- The backbone of a cantilevered beam, along which two leg press carriages run, one on each side.
- Datum: rear end, on the beam's axis; x forward, z up. End plates close it at x = 0 and 1,429.
- Four size 25 rails (23 wide, M6 every 60, 1,180 long, ending 1 mm short of the front): feet 64 apart across the beam, centres at z = ±52. They need straight side location.
- Held from below by a saddle, with M12 screws at x = 39, 89, 139 and 189.
- Beside the rails, carriage parts pass 37.5 from the centre plane. Covers lie at z = ±88.
- Stop racks underneath move in 125 mm steps from x = 284 to 1,284, each on two 16 mm dowels and M10 screws.
- Between the rails, each side carries two limit switches (M3 screws 20 apart, middles at x = 422 and 1,256, z = 19 on the left and −19 on the right) and a magnetic scale, whose read head passes 35 from the centre plane. They need a milled face at 32.5.
- Switch leads must run inside.
- Loads: 1.72 kN·m of pitching from a carriage, 1.1 kN of carriages and legs, and 100 kg leaning on the end. At a hard stop, a damper presses a rack with 21 kN along the beam, 118 from the centre plane and 96 below the axis.
- 40 a year.

Rails on both sides, cables inside and a constant section along 1.43 m call for an extrusion. The 6063 profile is 67 × 176 mm, or 72 across its ribs, with two hollow cells, which take the leads. Milling brings the rail seats to 64 mm and leaves shoulders 4 mm high for the rails to lie against. At 36 mm from the centre, these clear the carriage parts beside the rails by 1.5 mm. Between the upper and lower shoulders, a face milled at 32.5 mm takes the switches and the scale; the read head passes 2.5 mm from it.

Metal sits where bolts and bending need it. Top and bottom walls are 22 mm thick, deep enough for the M12 and M10 threads, the rack dowels and the end plates' screws. The walls behind the rails are 12 mm, for M6 threads.

At the saddle's front edge the loads add to about 4.1 kN·m. Through a dowel hole the section keeps some 19×10⁶ mm⁴, so the stress is 4.1×10⁶ × 88 / 19×10⁶ = 19 MPa. Stiffness governs: 100 kg on the end bends it about 0.4 mm.

Nine dowel stations, 125 mm apart, let the racks move. At a hard stop each of a rack's two dowels takes 10.5 kN along the beam and 21 × 118 / 125 = 19.8 kN across it, together 22.4 kN. Over 16 × 19 mm of wall that is 74 MPa. The beam itself gets up to 2.5 kN·m of sideways bending, which adds 26 MPa, up to 21 × 96 = 2,020 N·m of upright bending, which adds 9 MPa, and 4 MPa of pull: with the 19 MPa above, at most about 58 MPa. Both are well below the profile's yield of 160 MPa.

CAD program (CadQuery, mm):

```python
"""Spine. Here its rear end lies at x = 160.8; y and z count from the beam's axis."""

import cadquery as cq

PLATE_13 = 12.7
PLATE_38 = 38.1
PITCH = {3: 0.5, 4: 0.7, 5: 0.8, 6: 1.0, 8: 1.25, 10: 1.5, 12: 1.75}
BULK_X = 110
BULK_FRONT = BULK_X + PLATE_13
SADDLE_BOLTS = (200, 250, 300, 350)
BEAM_END = 1590
SPINE_X = BULK_FRONT + PLATE_38
SHOULDER_Y = 36  # the ribs that the rails lie against
SHOULDER_Z = 30
SENSOR_Y = 32.5  # milled with the rail seats
SPINE_H = 88
CELL_HALF = 20
CELL_WIDE = 26  # between the rails
CELL_Z = (4, 66)
SEAT_Y = 32
PORTS = [(y, z) for y in (-16, 16) for z in (-77, 77)]
PORT_DOWEL_Z = 77
PORT_DOWEL = (8, 24)  # diameter, length
TOP_SCREWS_X = (280, 700, 1120, 1540)
RAIL_Z = 52
RAIL_X = 999
RAIL_L = 1180
RAIL_PITCH = 60  # size 25 profile rail
RAIL_W = 23  # size 25 profile rail
RAIL_END = 20  # size 25 profile rail
RAIL_HOLES = [x - RAIL_L / 2 for x in range(RAIL_END, RAIL_L, RAIL_PITCH)]
LIMIT_Z = 19
LIMIT_SCREW_X = 10
LIMIT_SPOT = 12  # it senses so far ahead of its middle
STATION_PITCH = 125  # the racks can be moved along the spine by this step
STATIONS_X = [445 + k * STATION_PITCH for k in range(9)]  # a hole for a rack's dowel at each
STATION_SCREWS_X = [x + ahead for x in STATIONS_X for ahead in (35, 90)]
STATION_D = 16.27  # 41/64 drill
BOTTOM_SCREWS = [(x + STATION_PITCH / 2, s * 24) for x in STATIONS_X[::2] for s in (1, -1)]  # in a rack's windows wherever it stands
NUT_FLANGE_T = 14  # DIN 69051 form B
STROKE = 750  # between the switches
STROKE_START = 633
BRACKET_X = (-24, 46)
LIMITS_X = (STROKE_START + BRACKET_X[0] - NUT_FLANGE_T - LIMIT_SPOT, STROKE_START + STROKE + BRACKET_X[1] - LIMIT_SPOT)
SIDES = (1, -1)  # left, right


def mirrored(half):
    """A half outline completed about its v axis."""
    return half + [(-u, v) for u, v in half[::-1]]


def bore(body, plane, points, d, depth):
    return body.cut(cq.Workplane(plane).pushPoints(points).circle(d / 2).extrude(depth))


def tapped(body, plane, points, m, depth):
    """Blind tapped holes, drilled three pitches past the thread."""
    body = bore(body, plane, points, m, depth)
    return bore(body, plane, points, round(m - PITCH[m] + 0.01, 1), depth + 3 * PITCH[m])


length = BEAM_END - SPINE_X
rear = cq.Plane(origin=(SPINE_X, 0, 0), xDir=(0, 1, 0), normal=(1, 0, 0))
front = cq.Plane(origin=(BEAM_END, 0, 0), xDir=(0, 1, 0), normal=(-1, 0, 0))
bottom = cq.Plane(origin=(0, 0, -SPINE_H), xDir=(1, 0, 0), normal=(0, 0, 1))
top = cq.Plane(origin=(0, 0, SPINE_H), xDir=(1, 0, 0), normal=(0, 0, -1))

# rail seats, each with a shoulder 4 high
seat_z = RAIL_Z - RAIL_W / 2
flank = [
    (SEAT_Y, -SPINE_H),
    (SEAT_Y, -seat_z),
    (SHOULDER_Y, -seat_z),
    (SHOULDER_Y, -SHOULDER_Z),
    (SENSOR_Y, -SHOULDER_Z),
    (SENSOR_Y, SHOULDER_Z),
    (SHOULDER_Y, SHOULDER_Z),
    (SHOULDER_Y, seat_z),
    (SEAT_Y, seat_z),
    (SEAT_Y, SPINE_H),
]
spine = cq.Workplane(rear).polyline(mirrored(flank)).close().extrude(length)

cell = (
    cq.Workplane(rear)
    .polyline(mirrored([(CELL_WIDE, CELL_Z[0]), (CELL_WIDE, SHOULDER_Z), (CELL_HALF, SHOULDER_Z + 6), (CELL_HALF, CELL_Z[1])]))
    .close()
    .extrude(length)
    .edges("|X").edges("not >Z").fillet(4)
    .edges("|X").edges(">Z").fillet(5)
)
spine = spine.cut(cell).cut(cell.rotate((0, 0, 0), (1, 0, 0), 180))

for s in SIDES:
    seat = cq.Plane(origin=(0, s * SEAT_Y, 0), xDir=(1, 0, 0), normal=(0, -s, 0))
    sensor = cq.Plane(origin=(0, s * SENSOR_Y, 0), xDir=(1, 0, 0), normal=(0, -s, 0))
    spine = bore(spine, seat, [(RAIL_X + x, level * RAIL_Z) for x in RAIL_HOLES for level in SIDES], 6, SEAT_Y - CELL_HALF)
    spine = bore(spine, sensor, [(x + a * LIMIT_SCREW_X, LIMIT_Z) for x in LIMITS_X for a in SIDES], 3, SENSOR_Y - CELL_WIDE)
    spine = bore(spine, sensor, [(x - 26, LIMIT_Z) for x in LIMITS_X], 9, SENSOR_Y - CELL_WIDE)

wall = SPINE_H - CELL_Z[1]
spine = bore(spine, bottom, [(x, 0) for x in SADDLE_BOLTS], 12, wall)
spine = bore(spine, bottom, [(x, 0) for x in STATION_SCREWS_X], 10, wall)
spine = bore(spine, bottom, [(x, 0) for x in STATIONS_X], STATION_D, wall)
spine = tapped(spine, bottom, BOTTOM_SCREWS, 5, 11)
spine = tapped(spine, top, [(x, 0) for x in TOP_SCREWS_X], 5, 11)
for end in (rear, front):
    spine = tapped(spine, end, PORTS, 10, 27)
    spine = bore(spine, end, [(0, s * PORT_DOWEL_Z) for s in SIDES], PORT_DOWEL[0], PORT_DOWEL[1] / 2 + 3)

result = spine
```
